Two winches in a robotic thumb's base need outer bearings, and one of their ropes needs turning upward. One bracket does both. Datum: hand axis at the arm's face; x to the little finger, y to the back, z up. Points are x/z.

The bracket seats on the thumb's frame at y −25.75, where M2 threads wait at −34.2/81, −8.8/76 and −3.8/76. Between the left thread and the other two, the thumb's turning shaft comes down through the same level: 10 mm thick, on an axis at x −24.5 and y −22.5, to z 74.5, with a circlip that sweeps 8.5 mm round that axis. The winch journals, 3 mm, run in bushes 4.5 × 2 mm at −28.5/61.4 and −12.7/48.9; the bushes' inner faces stand at y −25.65. The guide pulley is 2.4 mm wide, centred at −18.7/57.4 and y −21, on a 3 mm pin that is held at one end. A 1.5 mm pin at −24.1/55.6 keeps a slack rope in its groove.

At overload the winch ropes pull 400 N (left) and 300 N (right), shared with the gearmotors' own bearings. The second rope turns 35 degrees on the pulley. A cover lies close in front: nothing on the bracket may pass y −28. We build 300 a year.

Both journals and the pulley have to stand true to each other, or the spools bind and the rope climbs its groove. So one plate carries them all, milled from 7075 with every seat and hole cut from one zero. The plate alone can't line its bushes up with the gearmotors' own bearings: the gearmotors' screws are tightened after the bracket's, so that the journals run free.

The plate is 2 mm thick, the length of the bushes, and its front lies at y −27.75, inside the limit. Countersunk screws keep that face clear. The outline is little more than arms between the three fixing points and the bearings.

The pulley runs 3.5 mm behind the plate, so a 6.5 mm boss reaches out to within 0.1 mm of it. At 300 N, a 35 degree turn presses the pulley with 2 × 300 × sin 17.5° = 180 N. The lever from the pulley's middle to the pin's seat, below its countersink, is only 1.5 mm, which bends the 3 mm pin with about 100 MPa.

Nothing but its fit holds that pin, so its seat is reamed 0.02 mm under size, through boss and plate. The guard pin sits in a plain hole with retaining compound.

The part in build123d (millimetres):

```python
"""Guide bracket."""

import math
from functools import cache
from build123d import *

CHASSIS_Y = (-7.5, -4.5)
THUMB_AT = (-24.5, -22.5, 117)
PIN_D = 3
PIN_SINK = 0.2
STUB_PRESS = 0.02  # for overhung pins, which only their fit holds
STUB_SEAT = PIN_D - STUB_PRESS
JOINT_BUSH = (PIN_D, 4.5, 2)
SPOOL_R, KNUCKLE_R, JOINT_R, IDLER_R = 4, 7, 5, 4  # to the rope's centre: no wheel is under ten ropes across
GUIDE_WIDTH = 2.4
GUARDS = {name: (radius + 1.7, angle) for name, radius, angle in (("knuckle", KNUCKLE_R, 212), ("thumb", KNUCKLE_R, 255), ("middle", JOINT_R, 114), ("end", JOINT_R, 215),
                                                                  ("upper guide", IDLER_R, 238), ("lower guide", IDLER_R, 198))}
GUARD_SEAT = 1.55
CASE_HALF = 5
SHAFT_END = 11.05
SPOOL_BUSH_AT, BUSH_PROUD = SHAFT_END + 0.1, 0.1  # beyond its two flats the output ends in a journal, for a bush outside the spool
THUMB_SPOOLS = [(THUMB_AT[0] - SPOOL_R, 61.4), (-12.7, 48.9)]
LOWER_GUIDE = (-18.7, -21, 57.4)
THUMB_PLATE = 2
BRACKET_Y, BRACKET_THICK = CHASSIS_Y[0] - THUMB_PLATE - CASE_HALF - SPOOL_BUSH_AT - BUSH_PROUD, 2
BRACKET_HOLES = [(-34.2, 81), (-8.8, 76), (-3.8, 76)]
LEVER_SINK = 1.15
CUT = Mode.SUBTRACT
X = Vector(1, 0, 0)
Y = Vector(0, 1, 0)


def outline(corners):
    """A sketch through corners (u, v) or (u, v, radius)."""
    points, ends = [Vector(c[0], c[1]) for c in corners], []
    for k, (p, c) in enumerate(zip(points, corners)):
        a, b = (points[k - 1] - p).normalized(), (points[(k + 1) % len(points)] - p).normalized()
        r, half = c[2] if len(c) > 2 else 0, math.radians(a.get_angle(b)) / 2
        ends.append((p + a * (r / math.tan(half)), p + (a + b).normalized() * (r / math.sin(half) - r), p + b * (r / math.tan(half))) if r else (p,))
    with BuildSketch(mode=Mode.PRIVATE) as sketch:
        with BuildLine():
            for before, corner in zip([ends[-1], *ends], ends):
                if (before[-1] - corner[0]).length > 1e-6:
                    Line(before[-1], corner[0])
                if len(corner) > 1:
                    ThreePointArc(*corner)
        make_face()
    return sketch.sketch


def front(corners, y0, y1, mode=Mode.ADD):
    """Extrudes an outline in (x, z) from y0 to y1."""
    return extrude(Plane.XZ.offset(-y0) * outline(corners), y1 - y0, dir=Y, mode=mode)


def turned(corners, mode=Mode.ADD, at=Location()):
    """Revolves an outline in (radius, z) about Z."""
    return revolve(at * (Plane.XZ * outline(corners)), Axis.Z.located(at), mode=mode)


def along(start, way):
    return Plane(Vector(start), z_dir=way).location


def boss(d, start, way, length, mode=Mode.ADD, draft=0):
    """A round boss, or with CUT a hole; with draft it widens from its start."""
    turned([(0, 0), (d / 2, 0), (d / 2 + length * math.tan(math.radians(draft)), length), (0, length)], mode, along(start, way))


def hole(d, start, way, depth, sink=0):
    """A hole, its mouth countersunk by sink."""
    boss(d, start, way, depth, CUT)
    if sink:
        turned([(0, 0), (d / 2 + sink, 0), (d / 2, sink), (0, sink)], CUT, along(start, way))


def polar(radius, degrees):
    return radius * math.cos(math.radians(degrees)), radius * math.sin(math.radians(degrees))


def frame_at(origin, x, z):
    return Plane(Vector(origin), x_dir=x, z_dir=z).location


def point(place, *at):
    return (place * Pos(*at)).position


LOWER_GUIDE_AT = frame_at(LOWER_GUIDE, X, -Y)
LOWER_GUARD = point(LOWER_GUIDE_AT, *polar(*GUARDS["lower guide"]), -GUIDE_WIDTH / 2)


@cache
def make_guide_bracket():
    """Carries the outer bushes of the thumb's two winches, and the pulley that turns the second winch's rope upward."""
    (x, y, z), face = LOWER_GUIDE, BRACKET_Y - BRACKET_THICK
    with BuildPart() as part:
        front([(-37, 84, 2.7), (-31.4, 84, 2.7), (-31.4, 79.4, 1), (-33, 76.5, 3.2), (-32.6, 72.6, 3.2), (-25.5, 64.6, 3.2), (-18.5, 63, 3.2), (-11.4, 73, 3), (-11.4, 79, 2.5),
               (-0.9, 79, 2.5), (-0.9, 74, 2.5), (-11.5, 61, 6), (-8.4, 45.4, 3.4), (-14.3, 45.4, 3.4), (-26, 54.3, 3), (-31.8, 59.9, 3.5), (-37, 76, 6)], face, BRACKET_Y)
        seat = y - GUIDE_WIDTH / 2 - 0.1
        boss(6.5, (x, seat, z), -Y, seat - BRACKET_Y)
        hole(STUB_SEAT, (x, seat, z), -Y, seat - face, PIN_SINK)
        hole(GUARD_SEAT, LOWER_GUARD, -Y, 10)
        for u, v in THUMB_SPOOLS:
            hole(JOINT_BUSH[1], (u, BRACKET_Y, v), -Y, BRACKET_THICK, PIN_SINK)
        for u, v in BRACKET_HOLES:
            hole(2.2, (u, face, v), Y, BRACKET_THICK, LEVER_SINK)
    return part.part


result = make_guide_bracket()
```
